- Half of the joint at which a figure's head comes off its neck. Two identical halves meet face to face.
- Datum: the centre of the joint face, which stands upright across the body.
- Behind each half stand two upright steel plates, 5 mm thick and up to 152 mm high, their inner faces 196 mm apart.
- Two 7 mm cables pass through, within 15 mm of the middle and 22 mm above the datum. They must not rub.
- The head hangs on the joint with 125 N m, nose down.
- It must open with hand tools.
- Sheltered from rain, painted.
- 24 a year.

Four M10 bolts make the joint, spaced 130 mm across and 116 mm up. The head's 125 N m pulls on the upper pair with 125 / 0.116 = 1.1 kN, light work for M10.

The plate's own bending matters more. Each bolt sits 33 mm inside a side plate, so 0.54 kN makes 18 N m. Over a strip about 50 mm wide and 5 mm thick that is some 86 MPa, well inside mild steel's 235.

The outline is 224 x 160 mm. It stands 9 mm proud of the side plates' outer faces and at least 4 mm above and below them, which gives the weld a ledge.

A large window lets the cables through with room to move and takes out idle metal. It is 156 mm wide in the middle but narrows to 72 mm at top and bottom, which leaves about 14 mm of plate beside each 11 mm bolt hole. One laser-cut part serves both halves, since it is symmetrical.

CAD program (FreeCAD, mm):

```python
"""Head flange, drawn lying flat: x runs across the body, y is up, and the joint face is z = 0."""

import FreeCAD as App
import Part
from FreeCAD import Vector

PLATE = 5
HEAD_FLANGE = (224, 160)
HEAD_BOLTS = (130, 116)
CLEAR = {3: 3.4, 4: 4.5, 6: 6.6, 10: 11, 12: 13.5, 14: 15.5}


def rectangle(width, height, x=0, y=0):
    return [(x + i * width / 2, y + j * height / 2) for i, j in ((-1, -1), (1, -1), (1, 1), (-1, 1))]


def mirrored(half):
    """An outline from its right half, listed from the bottom up."""
    return [*half, *[(-x, y) for x, y in half[::-1]]]


def prism(points, height):
    corners = [Vector(x, y, 0) for x, y in points]
    wire = Part.makePolygon(corners + corners[:1])
    return Part.Face(wire).extrude(Vector(0, 0, height))


outline = rectangle(*HEAD_FLANGE)
holes = [(x, y, CLEAR[10]) for x, y in rectangle(*HEAD_BOLTS)]
windows = [mirrored([(36, -56), (78, -24), (78, 24), (36, 56)])]
thickness = PLATE
corner = 8

part = prism(outline, thickness)
for window in windows:
    part = part.cut(prism(window, thickness))
upright = [e for e in part.Edges if e.BoundBox.ZLength > thickness / 2]
part = part.makeFillet(corner, upright)
for x, y, d in holes:
    part = part.cut(Part.makeCylinder(d / 2, thickness, Vector(x, y, 0)))

result = part
Part.show(result)
```
